We need a C13 outlet body for a metal panel, 48,000 a year. It guides a plug, insulates three 230 V contacts and holds them in place. Plugs push with 100 N and pull with 50 N. Air behind the panel reaches 65 °C.

Origin: outlet centre on the panel's front face; x right, y up, z outward, mm.
- Plug to IEC 60320: boss 15.8 × 23, recess 23 × 31 and 18 deep, blades 4 × 2 at (-2,-7), (2,0), (-2,7).
- Panel: 1.2 steel, up to 1.45 with powder. Opening 25.6 × 33.6, right corners bevelled 7.3. Neighbours sit 33.3 sideways and 37 above or below.
- Contacts enter from behind, centred on the blades, either way round: 9.1 × 4.9, front tips at z=-0.9.
- Bars joined to the contacts cross behind, their front edges at z=-22.1; they must bear on the body when a plug is pulled.
- A rear cap has four hooks, 2.7 wide, at x=±10.9, y=±6.3. Their barbs stand out 0.7 and catch at z=-19; their noses reach z=-16.2.

A part that insulates mains and also has to spring wants a stiff, flame-retardant plastic: PBT-GF30 V0, injection moulded. The snap arms and the hook windows all lie on the two sides, so two slides form them.

- **Push.** A flange of 27 × 36.8 mm bears on the panel and leaves 0.2 mm to the outlet above. It stands 5 mm proud, so the recess floor at z = -13 gives the 18 mm depth.
- **Pull.** Two arms, 12 mm wide and 11 mm long, carry barbs 0.9 mm high. Passing the opening bends them 0.7 mm: with 10.2 mm from root to barb, 1.5 × 1.1 × 0.7 / 10.2² = 1.1% strain. The barbs' faces slope from 1.45 to 1.75 mm behind the flange and pass the opening's edge at 1.52 mm. That clears the thickest powder by 0.07 mm but takes up no thinner coat: on bare steel the outlet has 0.32 mm of play.
- **Contacts.** Pockets of 9.2 × 5 mm hold them closely, behind 4 mm of plastic with slots for the blades. The rear face at z = -22 stops the bars.
- **Moulding.** Coring between the pockets evens the walls, and most faces have 0.5° of draft.

The part in CadQuery (millimetres):

```python
"""C13 outlet."""

import math
import cadquery as cq

T = 1.2
C13 = dict(flange=(27, 36.8, 0, 1), proud=5, recess=(23, 31, 6.5, 3), boss=(15.8, 23, 4.5, 1.5),
           pins=[(-2, -7), (2, 0), (-2, 7)], blade=(4, 2),  # line, earth, neutral
           arm=12, hook_y=6.3, pocket=(9.2, 5), cores=[(-5.2, 0, 2.4, 6), (5.2, -5.2, 2.4, 2.8), (5.2, 5.2, 2.4, 2.8)],
           flange_cores=(3.6, [(10.2, -15.1), (10.2, 15.1)]))
DRAFT = 0.5
SHELL = 1.1
FLANGE_CORE = 3
RECESS_FLOOR, GROOVE_TOP, REAR, RIM = -13, -15, -22, 0.5  # behind the recess, a groove for the back's hooks
NOSE, CORE_TOP, PIN_PLAY = 4, 2, 0.5  # plastic in front of the contacts' pockets and the coring, and room round a blade
ARM_ROOT, ARM_SLOT, BARB, BARB_L, BARB_RAMP = -12.5, 1, 0.9, 5, 0.3  # snap arms, which catch behind the panel's edge
PANEL = T + 0.25  # the front with its thickest powder on both faces
POLES = (-7, 0, 7)  # the levels of an outlet's contacts
HOOK_W = 2.7
CATCH_Z, CATCH_H = -19, 3.5  # the hooks' windows in the outlet
UP = (True, True, False)


def grown(size, by):
    return [s + by for s in size]


def level(z):
    return cq.Workplane("XY", origin=(0, 0, z))


def outline(size, grow=0):
    """An outlet's outline, grown all round."""
    w, h, bevel, radius = size
    shape = cq.Sketch().rect(w + 2 * grow, h + 2 * grow)
    if bevel:
        shape = shape.vertices(">X").chamfer(bevel + grow * (2 - math.sqrt(2))).reset()
    return shape.vertices().fillet(radius + grow).reset()


def recess(kind):
    """The ring that a plug's shroud enters."""
    depth = kind["proud"] - RECESS_FLOOR
    boss = level(RECESS_FLOOR).placeSketch(outline(kind["boss"])).extrude(depth, taper=DRAFT)
    return (
        level(RECESS_FLOOR)
        .placeSketch(outline(kind["recess"]))
        .extrude(depth, taper=-DRAFT)
        .cut(boss)
        .faces("<Z")
        .edges()
        .fillet(0.5)
    )


def pockets(kind):
    """The contacts' pockets and the coring between them, open to the rear."""
    top = kind["proud"] - NOSE
    contacts = (
        cq.Sketch()
        .push([(x, y) for (x, _), y in zip(kind["pins"], POLES)])
        .rect(*kind["pocket"])
        .reset()
        .vertices()
        .fillet(0.3)
        .reset()
    )
    hollows = level(top).placeSketch(contacts).extrude(REAR - top, taper=-DRAFT)
    for x, y, w, h in kind["cores"]:
        core = cq.Sketch().push([(x, y)]).rect(w, h).reset().vertices().fillet(0.5).reset()
        hollows = hollows.union(level(CORE_TOP).placeSketch(core).extrude(REAR - CORE_TOP, taper=-DRAFT))
    return hollows


def catches(kind):
    """The windows that the back's hooks snap into."""
    return (
        level(CATCH_Z)
        .rarray(kind["recess"][0] + SHELL, 2 * kind["hook_y"], 2, 2)
        .box(3 * SHELL, HOOK_W, CATCH_H, centered=UP)
    )


kind = C13

shell_x, tip = kind["recess"][0] / 2 + SHELL, -PANEL - BARB_RAMP

flange = level(0).placeSketch(outline(kind["flange"])).extrude(kind["proud"], taper=2 * DRAFT)
flange_cores = level(0).pushPoints(kind["flange_cores"][1]).circle(kind["flange_cores"][0] / 2).extrude(FLANGE_CORE)
shell = level(0).placeSketch(outline(kind["recess"], SHELL)).extrude(REAR, taper=DRAFT)

barbs = (
    cq.Workplane("XZ")
    .polyline([
        (shell_x, -PANEL),
        (shell_x - SHELL / 2, -PANEL),
        (shell_x - SHELL / 2, tip - 2 * BARB_L),
        (shell_x + BARB, tip - 0.5),
        (shell_x + BARB, tip),
    ])
    .close()
    .extrude(kind["arm"] / 2, both=True)
    .mirror("YZ", union=True)
)

# slots that free the arms
arm_y = kind["arm"] / 2
slot_y = arm_y + ARM_SLOT
slots = (
    cq.Workplane("YZ", origin=(shell_x - 2 * SHELL, 0, 0))
    .polyline([
        (-slot_y, 0),
        (-slot_y, ARM_ROOT),
        (-arm_y, ARM_ROOT),
        (-arm_y, -PANEL),
        (arm_y, -PANEL),
        (arm_y, ARM_ROOT),
        (slot_y, ARM_ROOT),
        (slot_y, 0),
    ])
    .close()
    .extrude(3 * SHELL)
    .mirror("YZ", union=True)
)

groove = (
    level(GROOVE_TOP)
    .placeSketch(outline(kind["recess"], -RIM))
    .extrude(REAR - GROOVE_TOP, taper=-DRAFT)
)
# the boss runs on round the contacts
rear_boss = (
    level(GROOVE_TOP)
    .placeSketch(outline(kind["boss"], RIM / 2))
    .extrude(REAR - GROOVE_TOP, taper=DRAFT)
)
# pin slots, widest at the front
flare = 2 * NOSE * math.tan(math.radians(3 * DRAFT))
pin_slots = (
    level(kind["proud"])
    .pushPoints(kind["pins"])
    .rect(*grown(kind["blade"], PIN_PLAY + flare))
    .extrude(-NOSE, taper=3 * DRAFT)
)

result = (
    flange.cut(flange_cores)
    .union(shell)
    .union(barbs)
    .cut(slots)
    .cut(recess(kind))
    .cut(groove)
    .union(rear_boss)
    .cut(pockets(kind))
    .cut(catches(kind))
    .cut(pin_slots)
)
```
